Roller clutches hold a prosthetic hand's grip without power; this is the fixed outer member against which their rollers jam. With the mounting face as datum, four hardened rollers of 2 x 6 mm run inside a 10 mm circle, from 0.25 mm inside the face to 5.75 mm outside; the input gear turns from 6 mm outward. The aluminium housing offers a 13.5 mm seat with 0.7 mm of free depth, and four M1.6 threads at 5.7 mm either way from the axis; their screw heads are 3 mm across. In one of the four places a motor mount with a 12.83 mm bore centres itself on the part's outer end. The clutch locks up to 0.9 N m on two rollers, at a wedge angle of 8°. There is 8.5 mm of room to each side of the axis. Eighty a year, in traction grease.

Two rollers share 0.9 N m at 5 mm, 90 N each along the track, and the wedge multiplies that by 1 / tan 4° to about 1,290 N outward. On a 6 mm line this presses with roughly 2,500 MPa. That calls for bearing steel at 60 HRC with a ground track, so I turn and mill the ring soft, then harden it and grind track, spigot and the round outer end, which has only 0.03 mm of play in the motor mount.

The same force tries to make the ring oval. A square flange of 15.4 mm, 3.5 mm thick, surrounds most of the rollers' length and leaves 2.7 mm of wall at its sides. Its corners take the four screws through 1.8 mm holes. Beyond the flange the ring is round, 12.8 mm across: it enters the motor mount and clears the screw heads by 0.16 mm, and ends 0.2 mm short of the gear.

A spigot of 13.47 mm, 0.6 mm long, centres the ring in its seat without touching bottom.

The model, in FreeCAD:

```python
"""Clutch ring."""

import FreeCAD as App
import Part
from FreeCAD import Vector

Z = Vector(0, 0, 1)
RUNNING = 0.03

RING_BORE, RING_D, RING_L, RING_FLANGE, RING_FLANGE_T, RING_SCREW = 10, 12.8, 5.8, 15.4, 3.5, 5.7
RING_SEAT_D, RING_SPIGOT = 13.5, 0.6
RING_SCREWS = [(x, y) for x in (-RING_SCREW, RING_SCREW) for y in (-RING_SCREW, RING_SCREW)]
RING_HOLES = [Part.makeCylinder(1.8 / 2, RING_FLANGE_T, Vector(x, y, 0), -Z) for x, y in RING_SCREWS]


def rod(d, start, end):
    return Part.makeCylinder(d / 2, end - start, Vector(0, 0, start))


flange = Part.makeBox(RING_FLANGE, RING_FLANGE, RING_FLANGE_T,
                      Vector(-RING_FLANGE / 2, -RING_FLANGE / 2, -RING_FLANGE_T))
flange = flange.makeFillet(2, [e for e in flange.Edges if abs(e.Length - RING_FLANGE_T) < 1e-6])

ring = flange.multiFuse([
    rod(RING_D, -RING_L, 0),
    rod(RING_SEAT_D - RUNNING, 0, RING_SPIGOT),
]).removeSplitter()
ring = ring.cut(rod(RING_BORE, -RING_L, RING_SPIGOT))
for hole in RING_HOLES:
    ring = ring.cut(hole)

result = ring.removeSplitter()
Part.show(result)
```
